A small servo's electronics need a lid from below that can be taken off again. 10,000 are needed a year. Heights are from the servo's underside.

- It meets the body at 3.2 mm. The body there is 35.6 × 15.0 mm outside and 33.4 × 12.8 mm inside.
- The body's inner edge has rebates 0.45 mm wide and 0.6 mm deep: 26.1 mm long on both sides and 5.1 mm long at the motor end.
- Four 1.7 mm screws, 31.8 × 11.2 mm apart, clamp it from below. Their heads, 3.2 mm across and 1.4 mm high, must not stand out.
- A 0.8 mm circuit board lies with its top at the joint. It needs 1.3 mm free beneath for components, and a foam pad presses on it.
- A rubber lead seal, 5.3 × 3.1 mm at its waist, sits in a 5.0 × 2.8 mm seat, centred at 3.8 mm in the end wall away from the motor.
- It must keep out grass dust.

A shallow tray, moulded in PA6-GF30 and parted at its rim, needs no slides. The floor is 1.0 mm thick, which leaves 1.4 mm under the board.

The screw heads set the corners. Each corner is cut back from below by 1.4 mm, to a 1.7 mm radius round its screw, so the head ends flush with the underside. The head bears on 1.8 mm of nylon. Inside, the tray steps in round these recesses and leaves a 0.9 mm wall.

Lips 0.4 mm thick and 0.5 mm high enter the body's rebates with 0.05 mm of play. They locate the tray and, along most of the joint, put a step in the path of the dust. The end wall is notched 0.8 mm deep, which is this side's share of the lead seal's seat, so tightening the screws squeezes the rubber.

CAD program (CadQuery, mm):

```python
"""Bottom cover."""

from math import radians, tan
import cadquery as cq

CASE_L = 35.8
CASE_W = 15.2
CORNER_R = 0.8
DRAFT = 0.5
UPPER_JOINT = 16.6
LOWER_JOINT = 3.2
NOTCH_H, BOTTOM_R = 1.4, 0.3  # corner recesses for the screw heads, and the underside's edge
WALL = 1.1
SLIP = 0.05
INSIDE_R = 0.4
MOTOR_ROOM = (33.2, 12.6)
SCREW_PITCH, SCREW_BOSS_R = (31.8, 11.2), 1.8
SCREW_HEAD_D = 3.2
SCREW_CLEAR_D = 1.85
DECK_UNDER = 16.2
FLOOR = 1.0
LIP_T, LIP_H, SIDE_LIP_L, END_LIP_L = 0.4, 0.5, 26.0, 5.0
BREAK = 0.1
BOARD_T = 0.8
BOARD_Z = LOWER_JOINT - BOARD_T
LEAD_Z = LOWER_JOINT + 0.6
LEAD_NOTCH = (5.0, 2.8)
SLOPE = tan(radians(DRAFT))
WAIST = 2 * (UPPER_JOINT - LOWER_JOINT) * SLOPE  # what draft takes off the case's length and width at the lower joint
TRAY_ROOM = tuple(size + 2 * (DECK_UNDER - LOWER_JOINT) * SLOPE for size in MOTOR_ROOM)
SCREW_PLACES = [(sx * SCREW_PITCH[0] / 2, sy * SCREW_PITCH[1] / 2) for sx in (-1, 1) for sy in (-1, 1)]


def level(z):
    return cq.Workplane("XY", origin=(0, 0, z))


def room(size, z, height):
    """The inside of a case part from height z up, with a screw boss in each corner."""
    return (
        level(z)
        .rect(*size)
        .extrude(height)
        .cut(corners(z, height, SCREW_BOSS_R))
        .edges("|Z")
        .filter(lambda e: max(abs(e.Center().x) - size[0] / 2, abs(e.Center().y) - size[1] / 2) > -SLIP)
        .fillet(INSIDE_R)
    )


def corners(z, height, radius):
    """The four corners of the case, each rounded about its screw."""
    reach = 2.0
    return (
        level(z)
        .rarray(SCREW_PITCH[0] + reach, SCREW_PITCH[1] + reach, 2, 2)
        .rect(reach + 2 * radius, reach + 2 * radius)
        .extrude(height)
        .edges("|Z")
        .fillet(radius)
    )


def lips():
    """The bottom cover's lips: one along each side, one across the motor end."""
    sides = (
        level(LOWER_JOINT)
        .rarray(1, TRAY_ROOM[1] + LIP_T, 1, 2)
        .rect(SIDE_LIP_L, LIP_T)
        .extrude(LIP_H)
    )
    end = (
        level(LOWER_JOINT)
        .center(-(TRAY_ROOM[0] + LIP_T) / 2, 0)
        .rect(LIP_T, END_LIP_L)
        .extrude(LIP_H)
    )
    return sides.union(end)


def lead_notch():
    """The grommet's seat in the end wall."""
    return (
        cq.Workplane("YZ", origin=(MOTOR_ROOM[0] / 2 - 0.5, 0, LEAD_Z))
        .rect(*LEAD_NOTCH)
        .extrude(2 * WALL)
        .edges("|X")
        .fillet(0.5)
    )


tray = (
    level(LOWER_JOINT)
    .placeSketch(cq.Sketch().rect(CASE_L - WAIST, CASE_W - WAIST).vertices().fillet(CORNER_R))
    .extrude(-LOWER_JOINT, taper=DRAFT)
    .faces("<Z")
    .edges()
    .fillet(BOTTOM_R)
)
# corner recesses for the screw heads
tray = tray.cut(corners(0, NOTCH_H, SCREW_HEAD_D / 2 + BREAK))
tray = tray.cut(level(0).pushPoints(SCREW_PLACES).circle(SCREW_CLEAR_D / 2).extrude(LOWER_JOINT))
# board room, stepped in round the recesses; lips; the lead's notch
tray = tray.cut(room(TRAY_ROOM, BOARD_Z - BREAK, LOWER_JOINT - BOARD_Z + BREAK))
tray = tray.cut(
    level(FLOOR)
    .rect(*TRAY_ROOM)
    .extrude(BOARD_Z - FLOOR)
    .cut(corners(FLOOR, BOARD_Z - FLOOR, SCREW_HEAD_D / 2 + FLOOR))
)
tray = tray.union(lips()).faces(">Z").edges().chamfer(BREAK)
tray = tray.cut(lead_notch())

result = tray
```
